An access opening in the front of a robot's lower arm needs a removable cover. Fitters open it to reach the cables.

- Datum: lower left corner of the rectangle that encloses the raised rim.
- Rim corners: (96, 0), (186, 0), (186, 158), (0, 158), (0, 92), each rounded to 8 mm.
- Opening corners: (105, 21), (165, 21), (165, 130), (21, 130), (21, 101).
- M5 threads, 10 deep, at (101, 10), (176, 10), (176, 80), (176, 148), (96, 148), (10, 148), (10, 96) and (55, 53).
- A soft foam seal on the rim closes to 1 mm.
- The cover carries no load but must keep out coolant to IP67. It is seen from the front, and the arm is painted.
- 200 a year.

The cover only has to press a soft seal, so a flat plate will do. It is 3 mm aluminium 5052-H32, cut by laser, deburred and painted. There are no bends or ribs, and at 200 a year no press tool.

The outline copies the rim, sloping corner included, so the seal is covered right to its edge and no edge stands out to catch. Eight 5.5 mm holes match the threads. They are at most 86 mm apart, which the foam tolerates.

With 3 mm of plate and 1 mm of seal, an M5 × 12 screw has 8 mm of thread in the casting and stays clear of the bottom of the 10 mm holes.

CAD program (CadQuery, mm):

```python
"""Gusset plate, seen from the front. The brief's datum lies at x = -96, y = 262; z = 0 is the face on the seal."""

import cadquery as cq

CLEARANCE = 5.5  # ISO 273, medium

outline = [(0, 262), (90, 262), (90, 420), (-96, 420), (-96, 354)]
rounding = 8
spots = [(5, 272), (80, 272), (80, 342), (80, 410), (0, 410), (-86, 410), (-86, 358), (-41, 315)]
thickness = 3

result = (
    cq.Workplane("XY")
    .polyline(outline)
    .close()
    .extrude(thickness)
    .edges("|Z")
    .fillet(rounding)
    .faces(">Z")
    .workplane(origin=(0, 0, thickness))
    .pushPoints(spots)
    .hole(CLEARANCE)
)
```
